A drone's motor carrier sits on top of a round arm tube. This part closes the grip from below and carries the spray nozzle's holder. Datum: the tube's axis, with x outward from the rotor's axis.

- Tube: 40 mm outside.
- Carrier: grips from x = −58 to 52. Its lower face is 0.5 mm above the axis, with M4 threads at x = −25, 0 and 25, y = ±25.5.
- The 8 mm spray hose leaves the tube downward at x = −10, in a soft bush 14.4 mm in diameter.
- The nozzle's holder seats 33 mm below the axis. Its two M4 screws, at x = −33 and 13, reach 6 mm up.
- Loads: 162 N of thrust lifts the carrier off the tube. A 20 N knock at the nozzle, 270 mm under that seat, comes from any side.
- Spray and sun; 4,000 a year.

The part is half a sleeve with lugs above and a seat below. At 4,000 a year it is die cast in A380, which forms the saddle, lugs and seat in one shot; only screw holes are drilled. Bare A380 pits in spray, so the casting is painted.

The sleeve is 3 mm thick and as long as the carrier's grip. It stops 0.5 mm short of the axis, so a 1 mm gap stays between the halves and the six screws squeeze the tube. Thrust adds only 162/6 = 27 N to each. A casting that bends across a gap wants gentle screws: 0.6 N m.

The seat is a 66 × 20 mm frame with a 2 mm rim, two screw bosses and cross ribs. A solid block there would be thick and porous. A sideways knock gives 20 × 0.27 = 5.4 N m; over half the seat's width, 10 mm, that pulls 270 N on each screw. Their M4 threads are 8 mm deep. The hose hole tapers from 14 to 13.7 mm and grips the bush.

CAD program (build123d, mm):

```python
"""Mount cap."""

import math
from build123d import *

DOWN = (Align.CENTER, Align.CENTER, Align.MAX)
DRAFT = 1  # moulded and die-cast walls
CLEAR = {3: 3.4, 4: 4.5, 5: 5.5, 6: 6.6}  # clearance holes by screw size
PITCH = {3: 0.5, 4: 0.7, 5: 0.8, 6: 1, 10: 1}
TUBE_D = 40
SADDLE_D, SADDLE_X, SPLIT = 46, (-58, 52), 0.5
LUG_Y, LUG_D, LUG_H, LUG_XS = 25.5, 9.5, 7, (-25, 0, 25)
DROP_X, HOSE_HOLE = -10, 14
PAD_L, PAD_W, PAD_Z, PAD_SCREW = 66, 20, -33, 23


def tan(degrees):
    return math.tan(math.radians(degrees))


def hole(at, along, d, depth, tap=0, sink=0, ream=0):
    """A drilled hole; tap is the length of its thread, of diameter d, sink the diameter of its countersink, and ream what a reamer takes out of it."""
    return {"at": tuple(at), "along": tuple(along), "d": d, "depth": depth, "tap": tap, "sink": sink, "ream": ream}


def drilled(holes):
    """The room that holes take: the thread at its major diameter, then the drill with its point."""
    tools = []
    for h in holes:
        r = (h["d"] - (PITCH[h["d"]] if h["tap"] else 0)) / 2
        mouth = [(h["sink"] / 2 + 1, -1), (h["d"] / 2, (h["sink"] - h["d"]) / 2)] if h["sink"] else [(h["d"] / 2, -1)]
        thread = [(h["d"] / 2, h["tap"]), (r, h["tap"])] if h["tap"] else []
        with BuildPart() as tool:
            with BuildSketch(Plane.XZ):
                Polygon((0, -1), *mouth, *thread, (r, h["depth"]), (0, h["depth"] + r / tan(59)), align=None)
            revolve(axis=Axis.Z)
        tools.append(Plane(h["at"], z_dir=h["along"]).location * tool.part)
    return tools


def inside_corners(part):
    """The sharp hollow edges of a part."""
    sides = {}
    for face in part.faces():
        for edge in face.edges():
            sides.setdefault(edge, []).append(face.normal_at(edge @ 0.5))
    sharp = [(edge, normals[0], normals[-1]) for edge, normals in sides.items() if normals[0].get_angle(normals[-1]) > 20]
    return [edge for edge, a, b in sharp if part.is_inside(edge @ 0.5 + (a - b).normalized() * 0.05)]


def half_clamp(x0, x1, lugs):
    """Half a sleeve on the arm's tube, above the split, with a screw lug on each side at each x; not yet bored."""
    with BuildPart() as clamp:
        with Locations(((x0 + x1) / 2, 0, 0)):
            Cylinder(SADDLE_D / 2, x1 - x0, rotation=(0, 90, 0))
        split(bisect_by=Plane.XY.offset(SPLIT))
        for x, way in ((x0, -1), (x1, 1)):
            split(bisect_by=Plane((x, 0, SPLIT), z_dir=(way, 0, tan(DRAFT))), keep=Keep.BOTTOM)
        with BuildSketch(Plane.XY.offset(SPLIT)):
            with Locations(*[(x, 0) for x in lugs]):
                SlotCenterToCenter(2 * LUG_Y, LUG_D, rotation=90)
        extrude(amount=LUG_H, taper=2 * DRAFT)
    return clamp.part


def tube_room():
    return Rot(0, 90, 0) * Solid.make_cylinder(TUBE_D / 2, 600, Plane.XY.offset(-300))


def lug_holes(xs, tapped):
    return [hole((x, y, SPLIT), (0, 0, 1), 4, LUG_H + 3, LUG_H + 2) if tapped else hole((x, y, SPLIT), (0, 0, 1), CLEAR[4], LUG_H + 1) for x in xs for y in (-LUG_Y, LUG_Y)]


CAP_HOLES = lug_holes(LUG_XS, False) + [hole((DROP_X + x, 0, -PAD_Z), (0, 0, -1), 4, 10.2, 8, 5.8) for x in (-PAD_SCREW, PAD_SCREW)]


def cap_casting():
    """Drawn with its pad up."""
    with BuildPart() as cap:
        add(half_clamp(*SADDLE_X, LUG_XS))
        with BuildSketch(Plane.XY.offset(-PAD_Z)):
            with Locations((DROP_X, 0)):
                RectangleRounded(PAD_L, PAD_W, 4)
                RectangleRounded(PAD_L - 4, PAD_W - 4, 2, mode=Mode.SUBTRACT)
            with Locations((DROP_X - PAD_SCREW, 0), (DROP_X + PAD_SCREW, 0)):
                Circle(3.7)
                Rectangle(2, PAD_W - 2)
        extrude(amount=PAD_Z + 18, taper=-1.5 * DRAFT)
        add(tube_room(), mode=Mode.SUBTRACT)
        fillet(inside_corners(cap.part), 0.6)
        with Locations((DROP_X, 0, SADDLE_D / 2)):
            Cone(HOSE_HOLE / 2 - 0.25, HOSE_HOLE / 2, 6, align=DOWN, mode=Mode.SUBTRACT)
    return cap.part


with BuildPart() as cap:
    add(cap_casting())
    add(drilled(CAP_HOLES), mode=Mode.SUBTRACT)

result = cap.part
```
